Please design the upper skin of the left inner wing panel of a 3 m survey drone. Left is as seen from ahead, so it's the wing on a pilot's right. Spanwise positions are from the aircraft's centre, others aft of the leading edge, in mm.

The panel runs from 100 to 574 with a constant chord of 283. The section is 14% thick with 3.6% camber. The skin meets the lower one at the leading edge on the chord line, and again at the trailing edge. Under it stand ribs at 100, 215, 330 and 571, a broad one from 447 to 489, and inboard of that one spanwise webs at 50, 101, 173.5 and 221 aft.

Two latch buttons show at the root edge, 33 and 159 aft. Each is 17 wide at the edge, narrowing to 7 over 11.5. A boom's fairing at 468 comes up through the surface from about 230 aft, and at the trailing edge is 22.3 wide at the skin's underside and 21 at its outside.

Air load reaches 800 Pa, and one rotor can twist the panel with 27 Nm. It lives outdoors. 60 a year.

At 60 a year, and for a surface that must be smooth, I form the skin from ASA sheet in a hollow tool and trim it on the router. The tool gives the outside its exact shape, and ASA stands sunlight. The section is constant along the span and splits on the chord line at the nose, so the skin lifts straight out.

A 1.2 mm sheet finishes at 1.1 mm. Strength isn't the issue. The closed section encloses about 7,700 mm², so 27 Nm makes a shear of 27,000 / (2 x 7,700 x 1.1) = 1.6 MPa. Buckling is what matters, and the webs and ribs hold the sheet in narrow fields.

The skin is 473.8 mm long, 0.1 short of the joint at each end. The router opens two notches round the latch buttons, 0.45 mm larger all round so that the buttons move freely. A tapered notch lets the boom's fairing through, with about 0.5 mm at each side at the skin's underside. The fairing narrows upward, so on the outside the gap is 1.2 mm at the trailing edge and wider ahead of it.

The model, in FreeCAD:

```python
"""Inner top skin left, as seen from ahead.

x runs along the span from the aircraft's centre and is negative on this side; y runs aft from the leading edge, z up from the chord line.
"""

import math
import FreeCAD as App
import Part
from FreeCAD import Vector

BOND = 0.1  # glue line, and half of each open seam
SEAM = 0.09  # half of a glued seam between formed shells
CHORD = 283
ROOT_X, JOINT_X = 100, 574
WING_THICK, WING_CAMBER = 0.14, 0.036  # four-digit section
SKIN = 1.1
RIB_INSET = SKIN + 2 * SEAM
ROOT_LATCH_Y = (33, 159)
LATCH_FACE = (17, 7, 11.5)  # the dark face: base, tip, length
BOOM_X = 468
BOOM_Z = -14
FAIRING = [(16, 12.6, -1.4), (50, 15, 2), (120, 15, 7), (190, 15, 12.5), (230, 15, 13.5), (270, 15, 10), (309, 14, 1)]  # y, radius, crest


def curve(points):
    spline = Part.BSplineCurve()
    spline.interpolate(Points=points, Parameters=[float(k) for k in range(len(points))])
    return spline.toShape()


def steps(a, b, count):
    return [a + (b - a) * k / count for k in range(count + 1)]


def faired(rows):
    """The natural cubic through rows, as a function of their first column."""
    at = [r[0] for r in rows]
    bend = [[0.0] * len(rows[0]) for _ in rows]
    for _ in range(40):
        for i in range(1, len(rows) - 1):
            a, b = at[i] - at[i - 1], at[i + 1] - at[i]
            bend[i] = [(6 * ((n - v) / b - (v - p) / a) - a * bp - b * bn) / (2 * (a + b))
                       for p, v, n, bp, bn in zip(rows[i - 1], rows[i], rows[i + 1], bend[i - 1], bend[i + 1])]

    def row(y):
        i = sum(y > knot for knot in at[1:-1])
        h = at[i + 1] - at[i]
        t = (y - at[i]) / h
        return [(1 - t) * p + t * n + h * h / 6 * (((1 - t) ** 3 - 1 + t) * bp + (t ** 3 - t) * bn)
                for p, n, bp, bn in zip(rows[i], rows[i + 1], bend[i], bend[i + 1])][1:]
    return row


EDGE = SKIN + SEAM  # half of the blunt trailing edge


def point(u, inset=0):
    """u runs from -1 at the lower trailing edge, through 0 at the nose, to 1."""
    if inset:
        way = (point(u + 1e-4) - point(u - 1e-4)).normalize()
        return point(u) + Vector(0, way.z, -way.y) * inset
    s = u * u
    half = 5 * WING_THICK * CHORD * (0.2969 * abs(u) - 0.126 * s - 0.3516 * s ** 2 + 0.2843 * s ** 3 - 0.1036 * s ** 4) + EDGE * s
    arch = WING_CAMBER * CHORD * (1 - ((s - 0.4) / (0.4 if s < 0.4 else 0.6)) ** 2)
    return Vector(0, CHORD * s, arch + math.copysign(half, u))


def height(y):
    return point(math.sqrt(y / CHORD)).z


def half(x, inset=0):
    """One skin's line, from the seam at the nose to the trailing edge."""
    between = [point(u, inset) + Vector(x, 0, 0) for u in steps(0, 1, 16)[1:-1]]
    return [Vector(x, inset, SEAM), *between, Vector(x, CHORD, EDGE - inset)]


def section(x):
    outer, inner = half(x), half(x, SKIN)[::-1]
    return Part.Wire([curve(outer), Part.makeLine(outer[-1], inner[0]),
                      curve(inner), Part.makeLine(inner[-1], outer[0])])


CUT_DEPTH = 40  # each way from the chord plane


def latch_notch(y, grow=0.45):
    base, tip, length = LATCH_FACE
    back = -3
    outline = [(back, -base / 2 - grow), (1.5, -base / 2 - grow), (length + grow, -tip / 2 - grow),
               (length + grow, tip / 2 + grow), (1.5, base / 2 + grow), (back, base / 2 + grow)]
    points = [Vector(px, py, -CUT_DEPTH) for px, py in outline]
    notch = Part.Face(Part.makePolygon(points + points[:1])).extrude(Vector(0, 0, 2 * CUT_DEPTH))
    corners = [e for e in notch.Edges if e.CenterOfMass.x > length and e.BoundBox.ZLength > CUT_DEPTH]
    return notch.makeFillet(1.5 + grow, corners).translated(Vector(ROOT_X, y - 0.1, 0))


def fairing_half_width(y, z):
    """Of the boom's fairing, at a height above the chord plane."""
    radius, top = faired(FAIRING)(y)
    return radius * math.sqrt(max(1 - ((z - BOOM_Z) / (top - BOOM_Z)) ** 2, 0))


def crest_notch():
    """Where the boom's fairing rises through the upper skin."""
    edge = [(max(fairing_half_width(y, height(y) - RIB_INSET) + 0.4, 2.5), y) for y in steps(222, CHORD, 5)]
    r, tip = edge[0]
    edge.append((edge[-1][0] + 0.3, CHORD + 12))
    flank = [Vector(x, y, -CUT_DEPTH) for x, y in edge]
    other = [Vector(-x, y, -CUT_DEPTH) for x, y in edge[::-1]]
    outline = Part.Wire([curve(flank), Part.makeLine(flank[-1], other[0]), curve(other),
                         Part.Arc(other[-1], Vector(0, tip - r, -CUT_DEPTH), flank[0]).toShape()])
    notch = Part.Face(outline).extrude(Vector(0, 0, 2 * CUT_DEPTH))
    return notch.translated(Vector(BOOM_X, 0, 0))


INNER_SKIN_X = (ROOT_X + BOND, JOINT_X - BOND)


def make_inner_top_skin_right():
    sheet = Part.makeLoft([section(x) for x in INNER_SKIN_X], True)
    for y in ROOT_LATCH_Y:
        sheet = sheet.cut(latch_notch(y))
    return sheet.cut(crest_notch())


piece = make_inner_top_skin_right()

result = piece.mirror(Vector(0, 0, 0), Vector(1, 0, 0))
Part.show(result)
```
